A drone stands on four of these legs, each leaning 20 degrees inward from a skid to the body; 2,000 are needed a year, cheaply. Measured up the leg from the skid's axis, its foot sits in a fitting with a 15.1 mm seat from 9.5 to 32 mm and an M3 bolt at 21 mm, square to the skid, and its head in a like seat from 324 to 360 mm with an M3 bolt at 336 mm, parallel to the skid. Collars 26 mm tall hold it at 102 and 235 mm with 2.5 mm spring pins parallel to the skid, the upper collar being tied across to the opposite leg, and a hard landing puts 171 N upward on the foot.

The seats call for a tube 15 mm outside, and the two shoulders for a length of about 350 mm. The wall is my choice.

The landing force has a sideways part of 171 x sin 20° = 58 N. The tied collar holds the leg at 222 mm, so the moment there is 13 N m. With a 2 mm wall the section modulus is 236 mm³ and the stress 55 MPa, about half of what phenolic laminate bears. That allows cheap tube, sawn and drilled in a jig.

The pin holes and the upper bolt hole run parallel to the skid. That puts them on the neutral axis of the landing load, where they cost little strength. The lower bolt hole runs the other way, but so near the foot that the moment is small.

The part in FreeCAD (millimetres):

```python
"""Leg."""

import FreeCAD as App
import Part
from FreeCAD import Vector
from math import cos, radians

ARM_Z = 390
BODY_BOTTOM = -34
LEG_D = 15
LEG_WALL = 2
SPLAY = 20
FOOT_D = 24
SKID_Z = FOOT_D / 2
LEG_TOP = (ARM_Z + BODY_BOTTOM - SKID_Z) / cos(radians(SPLAY))
TEE_STOP = 9.5
TEE_BOLT = 21
CROSS_HOLE = 3.2
RUNGS = (102, 235)
SOCKET_STOP = 6
SOCKET_BOLT = 30
RUNG_PIN_D = 2.5  # nominal diameter: that of the drilled hole

X = Vector(1, 0, 0)
Y = Vector(0, 1, 0)


def holes(heights, d, axis):
    return [Part.makeCylinder(d / 2, 2 * LEG_D, Vector(0, 0, z) - axis * LEG_D, axis) for z in heights]


def tube(d, wall, start, end):
    base = Vector(0, 0, start)
    outer = Part.makeCylinder(d / 2, end - start, base)
    return outer.cut(Part.makeCylinder(d / 2 - wall, end - start, base))


leg = tube(LEG_D, LEG_WALL, TEE_STOP, LEG_TOP - SOCKET_STOP)
leg = leg.cut(holes([TEE_BOLT], CROSS_HOLE, X))
leg = leg.cut(holes([LEG_TOP - SOCKET_BOLT], CROSS_HOLE, Y))
leg = leg.cut(holes(RUNGS, RUNG_PIN_D, Y))  # on the neutral axis of landing loads

result = leg
Part.show(result)
```
